Inside a robot's outer link, two belts turn the tool shaft by way of a countershaft. This deck closes the lower belt space, and holds the countershaft's upper bearing and the roll motor.

Datum: the elbow axis, x rearward, z = 0 on the link's rim.
- Rim: M4 threads at (−74, ±34.5).
- Four hollow posts with 5.99 mm spigots pass through into the rim at (−194, ±30.5), (−122, ±34.5) and locate the deck.
- Tool shaft: 16 mm at x = −175.
- Countershaft at x = −92: bearing 16 × 5, fitted from below; up to 90 N of belt pull.
- Roll motor above, at x = −47.3, on a plate with M4 screws at ±14.5, ±26 from its axis. Its pulley, 20.5 across, enters 6 mm nearer the countershaft.
- Belt roller below: M4, at (−138, 27.9), moving 6 mm inward.
- Cover: inside half width 41.5; screw columns of radius 8 at (−140, ±42).
- Elbow motor: reaches x = −20.
- 100 a year.

Belt centres depend on this plate, so the bearing seat and post holes are made together in 6.35 mm 6061-T6, milled in two set-ups and anodised with the fits masked.

The four post holes are 6.02 mm, a close slip on the spigots. They line the deck up with the link; the two M4 screws only hold it down.

The bearing seat is 5.2 mm deep and opens downward, which gives the 5 mm bearing a little end play. A 13 mm hole above it leaves a shoulder for the outer ring.

The motor's pulley drops through a slot 24 mm wide and 30 long, then slides 6 mm away from the countershaft to tighten its belt. A second slot, 4.5 mm wide, lets the roller move inward against the other belt.

The outline stays 1.2 mm inside the cover, with two round notches for its screw columns, and ends at x = −26 before the elbow motor.

The model, in FreeCAD:

```python
"""Lower deck. Drawn with the link's rim at z = 482; x and y are from the elbow axis."""

import math

import FreeCAD as App
import Part
from FreeCAD import Vector

UP = Vector(0, 0, 1)
BOTH = (-1, 1)
PLATE_6 = 6.35
CLEAR = {3: 3.4, 4: 4.5, 5: 5.5, 6: 6.6, 8: 9, 10: 11}
LEAD_IN = 0.4
DOWEL_SLIP = 6.02
OUTER_LENGTH = 175
CHASSIS_TOP = 482
COVER_WALL = 2.5
COVER_SCREWS = [(x, k * 40.5) for x in (-140, -10) for k in BOTH]
FLUTE_R = 5.5
FLUTE_OUT = 1.5
BELT_PITCH, BELT_CORD, BELT_BACK = 3, 0.38, 1.2
PINION_TEETH = 18
ROLL_TEETH = 60
COUNTER_X = -92
ROLL_MOTOR_X = -47.3
DECK_HALF = 40.3
DECK_POSTS = [(x, k * y) for x, y in ((-194, 30.5), (-122, 34.5)) for k in BOTH]
DECK_SCREWS = [(-74, k * 34.5) for k in BOTH]
MOTOR_PLATE_SLOTS = [(i * 14.5, k * 26) for i in BOTH for k in BOTH]
TENSIONER_X, TENSIONER_D, TENSIONER_TRAVEL = -138, 13, 6
MOTOR_SLIDE = 6  # the roll motor's pulley goes into its belt so much nearer the countershaft


def at_z(points, z):
    return [Vector(x, y, z) for x, y in points]


def holes(shape, d, points, depth):
    for p in points:
        shape = shape.cut(Part.makeCylinder(d / 2, depth, p, UP))
    return shape


def seat(shape, d, point, depth):
    """A bore with a lead-in at its mouth."""
    shape = holes(shape, d, [point], depth)
    return shape.cut(Part.makeCone(d / 2 + LEAD_IN, d / 2 - LEAD_IN, 2 * LEAD_IN, point, UP))


def slot(x, y, travel, d, angle=0):
    h, r = travel / 2, d / 2
    a, b = Vector(h, -r, 0), Vector(h, r, 0)
    c, e = Vector(-h, r, 0), Vector(-h, -r, 0)
    wire = Part.Wire([
        Part.Arc(a, Vector(h + r, 0, 0), b).toShape(),
        Part.LineSegment(b, c).toShape(),
        Part.Arc(c, Vector(-h - r, 0, 0), e).toShape(),
        Part.LineSegment(e, a).toShape(),
    ])
    solid = Part.Face(wire).extrude(UP * PLATE_6)
    solid.Placement = App.Placement(Vector(x, y, CHASSIS_TOP), App.Rotation(UP, angle))
    return solid


def deck_plate(rear):
    a = Vector(-OUTER_LENGTH, -DECK_HALF, CHASSIS_TOP)
    b = Vector(rear, -DECK_HALF, CHASSIS_TOP)
    c = Vector(rear, DECK_HALF, CHASSIS_TOP)
    d = Vector(-OUTER_LENGTH, DECK_HALF, CHASSIS_TOP)
    nose = Vector(-OUTER_LENGTH - DECK_HALF, 0, CHASSIS_TOP)
    outline = Part.Wire([
        Part.LineSegment(a, b).toShape(),
        Part.LineSegment(b, c).toShape(),
        Part.LineSegment(c, d).toShape(),
        Part.Arc(d, nose, a).toShape(),
    ])
    plate = Part.Face(outline).extrude(UP * PLATE_6)
    flutes = [(x, y + math.copysign(FLUTE_OUT, y)) for x, y in COVER_SCREWS]
    return holes(plate, 2 * (FLUTE_R + COVER_WALL + 1.5), at_z(flutes, CHASSIS_TOP), PLATE_6)


def make_lower_deck():
    deck = deck_plate(-26)
    deck = holes(deck, 24, [Vector(-OUTER_LENGTH, 0, CHASSIS_TOP)], PLATE_6)
    deck = seat(deck, 16, Vector(COUNTER_X, 0, CHASSIS_TOP), 5.2)  # bearing 688, with end play
    deck = deck.cut(slot(TENSIONER_X, tensioner_y() - TENSIONER_TRAVEL / 2, TENSIONER_TRAVEL, CLEAR[4], 90))
    deck = deck.cut(slot(ROLL_MOTOR_X - MOTOR_SLIDE / 2, 0, MOTOR_SLIDE, 24))
    deck = holes(deck, 13, [Vector(COUNTER_X, 0, CHASSIS_TOP)], PLATE_6)
    deck = holes(deck, CLEAR[4], at_z(DECK_SCREWS, CHASSIS_TOP), PLATE_6)
    deck = holes(deck, DOWEL_SLIP, at_z(DECK_POSTS, CHASSIS_TOP), PLATE_6)
    deck = holes(deck, 4, [Vector(ROLL_MOTOR_X + x, y, CHASSIS_TOP) for x, y in MOTOR_PLATE_SLOTS], PLATE_6)
    return deck.removeSplitter()


def tip_d(teeth):
    return teeth * BELT_PITCH / math.pi - 2 * BELT_CORD


def tensioner_y():
    """Where the roller meets the back of the roll belt's straight run; it is drawn there, not pressed in."""
    small, large = (tip_d(teeth) / 2 + BELT_BACK for teeth in (PINION_TEETH, ROLL_TEETH))
    slope = math.asin((large - small) / (COUNTER_X + OUTER_LENGTH))
    return (small + TENSIONER_D / 2 + (COUNTER_X - TENSIONER_X) * math.sin(slope)) / math.cos(slope)


result = make_lower_deck()
Part.show(result)
```
